- Closes the side of a bag claw, so that a filled sack can't bulge out between its tines.
- Datum: the claw's middle, x = 0, and its shaft, z = 0.
- It lies between two long steel bars, 25 high, at z = -98 and -202, and the tines, 30 wide, at x = 56 and 168. M8 screws clamp all three together where they cross.
- The M8 x 20 screws also pass 10 mm of bar and 8 mm of tine.
- Neighbouring plates end at x = -1 and begin at x = 225.
- Load: a 50 kg bag leaning on the claw in a fast swing, about 370 N spread over its length.
- Abrasive, sometimes damp cement and feed.
- 240 a year, four to a machine.

Sacks rub along this face all day, so paint wouldn't last. I use bare 304 sheet, laser-cut flat with no bends.

Two millimetres is what the screws leave: 10 of bar, 2 of sheet and 8 of tine use up their 20 mm. It is also stiff enough. The bag's 370 N over the claw's side is about 0.005 MPa, and across the 104 mm between the bars that bends the sheet to roughly 10 MPa.

The plate runs from x = 1 to 223, which leaves 2 mm seams to its neighbours, and from z = -214 to -79, so that it lies against both bars. Four 9 mm holes, where tines and bars cross, take the clamping screws, so it needs no fixings of its own. The rest of the sheet stays closed, as nothing else mounts to it: 12 mm holes along the middle would only give the sacks more edges to rub on, and 6.6 mm ones near the top would end blind against the upper bar, where damp cement would pack. Corners are rounded to 4 mm to spare the sacks.

The model, in OpenSCAD:

```openscad
// Side plate.

$fn = 96;

CLEAR = 9;  // clearance holes
BAR_ZS = [-98, -202];
SIDE_PLATE_T = 2;
SIDE_PLATE_Z = [-214, -79];
SIDE_PLATE_L = 224;
SIDE_PLATE_SEAM = 2;  // four sections to a claw
TINE_XS = [for (i = [0:5]) 112 * (i - 2.5)];

x0 = SIDE_PLATE_SEAM / 2;
x1 = SIDE_PLATE_L - SIDE_PLATE_SEAM / 2;

module rectangle_rounded(size, r) {
    offset(r = r) offset(delta = -r) square(size);
}

module plate() {
    translate([0, SIDE_PLATE_T, 0])
        rotate([90, 0, 0])
            linear_extrude(SIDE_PLATE_T)
                difference() {
                    translate([x0, SIDE_PLATE_Z[0]])
                        rectangle_rounded([x1 - x0, SIDE_PLATE_Z[1] - SIDE_PLATE_Z[0]], 4);
                    for (x = TINE_XS, z = BAR_ZS)
                        if (x0 < x && x < x1)
                            translate([x, z]) circle(d = CLEAR);
                }
}

plate();
```
